- Carries a robot arm's shoulder drive on the turning horn of its base drive. Datum: centre of the horn's face, Z up, Y along the shoulder drive.
- Horn: 10 mm pilot, 2 mm high. M3 threads: eight on a 34 mm circle from 0°, four on an 18 mm circle from 45°. A 3 mm dowel at 17 mm radius, 22.5°.
- Shoulder drive: 54 mm square case, 126 mm long, axis at Z = 38, horn face at Y = +68. Each side has M3 holes 17 mm below the axis, every 12 mm from 18 mm behind the horn face.
- The arm's cheeks turn beyond Y = ±68.
- A cable anchor is screwed to the −Y end: two M3 threads at X = ±9.5, Z = 4.
- Load: 38 N m held, 71.5 N m peak, about either drive's axis.
- Dry room, drives up to 80 °C. 20 a year.

At 71.5 N m of tipping, the outermost horn screw is pulled with 71.5 x 17 / (4 x 17² + 4 x 40.5) = 0.92 kN. Under heads this small that calls for metal, so I mill a channel from 6061-T6 plate and anodise it.

The base is 11 mm thick, which puts the 54 mm case's axis at 38 mm. All twelve horn screws are used, their heads sunk to leave 6 mm of grip and stay clear of the case. A 10.05 mm bore centres the bracket, and the dowel fixes its angle.

The channel is 54.1 mm wide between 4 mm walls, 16 mm high. Four screws a side, at Y = 50, 26, −22 and −46, hold the case over most of its length. The bracket is 110 mm long and so stays well inside the cheeks. Two 50 x 22 mm windows lighten the base where no screws run. The lower long edges have 4 mm bevels.

The part in OpenSCAD (millimetres):

```openscad
// Shoulder bracket.

$fn = 96;
eps = 0.01;

M3 = 3;
M3_PITCH = 0.5;
CLEAR = 3.4;
DOWEL_HOLE = 3.02;
DOWEL_ANGLE = 22.5;
LEAD = 0.5;  // lead-in of bores and spigots
PILOT_PLAY = 0.05;

// A servo module: Z is its axis, with the horn's face at 0.
side = 54;
module_length = 126;
row = 17;  // side holes lie in two rows, this far from the middle
first = 18;  // and begin this far behind the horn's face
pcd = 34;
dowel_r = 17;

HOLE_PITCH = 12;
INNER_PCD = 18;
PILOT_D = 10;
IDLER_STACK = 10;

// A channel that carries a pitch module on a horn: Z rises from its underside, Y runs along the channel.
length = 110;
base = 11;
wall_high = 16;
bevel = 4;
holes = [0, 2, 6, 8];  // which of the module's side holes are used
windows = [-33, 33];
bore = PILOT_D + PILOT_PLAY;

BRACKET_WALL = 4;
BRACKET_PLAY = 0.1;
BRACKET_GRIP = 6;
BRACKET_CORNER = 2;
COUNTERBORE = 6;
BRACKET_WINDOW = [50, 22];
BRACKET_WINDOW_R = 5;
ANCHOR_HIGH = 8;
ANCHOR_SCREWS = 19;
ANCHOR_TAPPED = 8;
ANCHOR_DRILLED = 9.5;

half = (side + BRACKET_PLAY) / 2 + BRACKET_WALL;
top = base + wall_high;
inner = half - BRACKET_WALL;

module rounded_rectangle(size, r) {
    offset(r = r)
        square([size[0] - 2 * r, size[1] - 2 * r], center = true);
}

module circle_of(diameter, count, start = 0) {
    for (k = [0 : count - 1])
        rotate([0, 0, start + k * 360 / count])
            translate([diameter / 2, 0, 0])
                children();
}

module blank() {
    linear_extrude(top)
        difference() {
            rounded_rectangle([2 * half, length], BRACKET_CORNER);
            for (y = windows)
                translate([0, y])
                    rounded_rectangle(BRACKET_WINDOW, BRACKET_WINDOW_R);
        }
}

module channel() {
    rotate([90, 0, 0])
        linear_extrude(length + 2, center = true)
            polygon([
                [-inner, base],
                [inner, base],
                [inner, top - LEAD],
                [inner + LEAD + eps, top + eps],
                [-inner - LEAD - eps, top + eps],
                [-inner, top - LEAD]
            ]);
}

module bevels() {
    rotate([90, 0, 0])
        linear_extrude(length + 2, center = true)
            for (m = [0, 1])
                mirror([m, 0])
                    polygon([
                        [half - bevel - eps, -eps],
                        [half + eps, -eps],
                        [half + eps, bevel + eps]
                    ]);
}

module pilot() {
    r = bore / 2;
    rotate_extrude()
        polygon([
            [0, -eps],
            [r + LEAD + eps, -eps],
            [r, LEAD],
            [r, base + eps],
            [0, base + eps]
        ]);
}

module screw_hole() {
    translate([0, 0, -eps])
        cylinder(d = CLEAR, h = BRACKET_GRIP + 2 * eps);
    translate([0, 0, BRACKET_GRIP])
        cylinder(d = COUNTERBORE, h = top);
}

module anchor_holes() {
    for (k = [-1, 1])
        translate([k * ANCHOR_SCREWS / 2, -length / 2 - eps, ANCHOR_HIGH / 2])
            rotate([-90, 0, 0]) {
                cylinder(d = M3, h = ANCHOR_TAPPED + eps);
                cylinder(d = M3 - M3_PITCH, h = ANCHOR_DRILLED + eps);
            }
}

module side_holes() {
    height = base + side / 2 - row;
    horn = (module_length + IDLER_STACK) / 2;
    for (k = holes)
        translate([0, horn - first - k * HOLE_PITCH, height])
            rotate([0, 90, 0])
                cylinder(d = CLEAR, h = 2 * half + 2, center = true);
}

difference() {
    blank();
    channel();
    bevels();
    pilot();
    circle_of(pcd, 8) screw_hole();
    circle_of(INNER_PCD, 4, 45) screw_hole();
    anchor_holes();
    circle_of(2 * dowel_r, 1, DOWEL_ANGLE)
        translate([0, 0, -eps])
            cylinder(d = DOWEL_HOLE, h = base + 2 * eps);
    side_holes();
}
```
